- Steers a lift-out tank between a drone's two frame rails and keeps it off the cables there. One sits on each rail.
- Datum: the rail's inner face, at mid-height. The rail is 40 mm high and 30 mm wide.
- The tank is HDPE. Its flat side stands 17 mm from the datum, and it should slide past with about 1 mm to spare.
- Cables run along the rail within 10.5 mm above and below mid-height. The thickest bundle is 11.2 mm across, and its ties hold it 4.5 to 15.7 mm off the rail's face. They sit 45 mm to one side of the guide and 100 mm to the other, with 0.5 mm of slack between them.
- The rail has 4.5 mm through holes 14.5 mm above and below mid-height.
- Rubbed at every refill, several times an hour; wet with spray.
- 1,200 a year.

A plastic tank rubs past this piece all day, so it should be slippery and unharmed by spray. Acetal is both, and it cuts cleanly from 10 mm plate.

The guide stands 16 mm off the rail, which leaves the tank its 1 mm. It is 39 mm high, just inside the rail's top and bottom, with rounded corners that don't catch the tank.

A notch 13 mm deep and 21 mm high straddles the cables, leaving a 3 mm bridge between them and the tank. It presses the thickest bundle 2.7 mm nearer to the rail than its ties hold it. That takes up only about 0.1 mm of the 0.5 mm of slack, and the bundle keeps 1.8 mm of room in the notch. The notch is open towards the rail, so the guide goes on after the cables are laid.

The arms above and below the notch are 9 mm high, enough for an M4 thread along each. Screws 40 mm long pass through the rail from outside and grip 10 mm of thread, so no metal stands out on the tank's side.

The part in FreeCAD (millimetres):

```python
"""Tank guide. It lies flat: x points from the rail's face towards the tank, y up and z along the rail."""

import FreeCAD as App
import Part
from FreeCAD import Vector

FRAME_H = 40
RAIL_SCREW_Z = 14.5
CABLE_NOTCH = (36, 21)
GUIDE_T = 10
GUIDE_W = 16
GUIDE_NOTCH = 13
FORE = Vector(1, 0, 0)
BOTH = (1, -1)


def across(width):
    return -width / 2, width / 2


def rounded_block(xs, ys, zs, radius):
    block = Part.makeBox(xs[1] - xs[0], ys[1] - ys[0], zs[1] - zs[0], Vector(xs[0], ys[0], zs[0]))
    uprights = [e for e in block.Edges if e.BoundBox.ZLength > (zs[1] - zs[0]) / 2]
    return block.makeFillet(radius, uprights)


GUIDE_BORES = [
    Part.makeCylinder(4 / 2, GUIDE_W + 2, Vector(0, s * RAIL_SCREW_Z, GUIDE_T / 2), FORE) for s in BOTH
]

guide = rounded_block((0, GUIDE_W), across(FRAME_H - 1), (0, GUIDE_T), 1.5)
guide = guide.cut(rounded_block((-9, GUIDE_NOTCH), across(CABLE_NOTCH[1]), (-1, GUIDE_T + 1), 2))
for bore in GUIDE_BORES:
    guide = guide.cut(bore)

result = guide.removeSplitter()
Part.show(result)
```
